One small shaft joins gear, propeller and bearings in each rotor of a toy quadcopter. All heights are along its axis, from the ground.

It runs in two bronze bushes of 2 mm bore, at z = 11.85 to 14.35 and 21.35 to 23.85. Above them sits a gear, z = 23.9 to 26.8. It has a 2 mm bore up to z = 24.7 and from there a hexagonal socket, 2.55 mm across flats. The propeller has the same socket from z = 27.4 to 33.8, and is held down by an M1.6 screw that reaches 3 mm into the shaft. Everything goes on from above, except a 0.2 mm washer and a DIN 6799 clip of size 1.5, 0.4 mm thick, under the lower bush. These take the lift, up to 0.35 N, and should leave about 0.25 mm of end play. Torque between gear and propeller reaches 3.4 mN m, at up to 9,500 rpm. We buy 400,000 a year.

At 400,000 a year I head the shaft from C10C wire. The round journal is extruded below the hexagon, with no milling and hardly any waste.

The hexagon is 2.5 mm across flats and runs from z = 24.7 to 33.8. It drives both gear and propeller, so the torque never enters the journal. Its lower face is the shoulder that keeps the gear down. Both ends are chamfered to enter the sockets.

The journal is 1.96 mm, which leaves 0.04 mm of play in the bushes. The clip's groove is rolled, 1.5 mm at its floor, from z = 11.0 to 11.45; with the washer that leaves 0.25 mm under the lower bush. The 0.05 mm between gear and upper bush adds to it, so the end play as drawn is 0.30 mm, 0.05 mm more than asked. Before the shaft is made, the groove must move up by 0.05 mm, to z = 11.05 to 11.5. Rolling raises a burr, so the tail is only 1.85 mm there and still passes through the bushes.

The top is drilled 4.8 mm deep and tapped M1.6 for 3.8 mm, more than the screw's 3 mm. A wall of 0.45 mm remains at the flats. Blackening with its oil film slows rust.

The model, in OpenSCAD:

```openscad
// Rotor shaft.

$fn = 96;
eps = 0.01;

PLAY = 0.1;
LEAD_IN = 0.3;
PROP_TOP = 36.5;
PROP_RECESS_H = 1.7;
PROP_WEB = 1;
PROP_SCREW_D = 1.6;
PROP_SCREW_PITCH = 0.35;
SHAFT_D = 1.96;
SHAFT_AF = 2.5;
SHAFT_SHOULDER_Z = 24.7;
SHAFT_Z = 9.8;
SHAFT_DRILL_H = 4.8;
SHAFT_THREAD_H = 3.8;
SHAFT_TAIL_D = 1.85;  // so that the rolled groove's burr passes the bushes
SHAFT_TOP = PROP_TOP - PROP_RECESS_H - PROP_WEB;
BUSH_PROUD = 0.15;
WASHER_T = 0.2;
END_PLAY = 0.25;
CLIP_BORE = 1.5;
CLIP_T = 0.4;
TUBE_Z = 12;

LOWER_BUSH_Z = TUBE_Z - BUSH_PROUD;
WASHER_Z = LOWER_BUSH_Z - END_PLAY - WASHER_T;
CLIP_Z = WASHER_Z - CLIP_T;
GROOVE = [CLIP_Z, WASHER_Z + PLAY / 2];

module hexagon(across_flats) {
    circle(r = across_flats / sqrt(3), $fn = 6);
}

// The shaft's round part as (r, z), from its tail up to the hexagon.
function shaft_journal(groove = []) =
    let (radius = SHAFT_D / 2, tail_r = SHAFT_TAIL_D / 2)
    concat(
        [[0, SHAFT_Z], [tail_r - LEAD_IN, SHAFT_Z], [tail_r, SHAFT_Z + LEAD_IN]],
        groove,
        [[tail_r, WASHER_Z + WASHER_T + PLAY], [radius, LOWER_BUSH_Z], [radius, SHAFT_SHOULDER_Z]]
    );

// The outline over the hexagon's corners as (r, z), chamfered at both ends.
function shaft_head() =
    let (corner_r = SHAFT_AF / sqrt(3) + PLAY / 10)
    [
        [corner_r - LEAD_IN, SHAFT_SHOULDER_Z],
        [corner_r, SHAFT_SHOULDER_Z + LEAD_IN],
        [corner_r, SHAFT_TOP - LEAD_IN],
        [corner_r - LEAD_IN, SHAFT_TOP],
        [0, SHAFT_TOP]
    ];

module hole(d, depth) {
    translate([0, 0, -depth])
        cylinder(d = d, h = depth + eps);
}

module rotor_shaft() {
    groove = [
        [SHAFT_TAIL_D / 2, GROOVE[0]],
        [CLIP_BORE / 2, GROOVE[0]],
        [CLIP_BORE / 2, GROOVE[1]],
        [SHAFT_TAIL_D / 2, GROOVE[1]]
    ];
    difference() {
        intersection() {
            rotate_extrude()
                polygon(concat(shaft_journal(groove), shaft_head()));
            translate([0, 0, SHAFT_Z - eps])
                linear_extrude(SHAFT_TOP - SHAFT_Z + 2 * eps)
                    hexagon(SHAFT_AF);
        }
        // M1.6 for the propeller's screw
        translate([0, 0, SHAFT_TOP]) {
            hole(PROP_SCREW_D - PROP_SCREW_PITCH, SHAFT_DRILL_H);
            hole(PROP_SCREW_D, SHAFT_THREAD_H);
        }
    }
}

rotor_shaft();
```
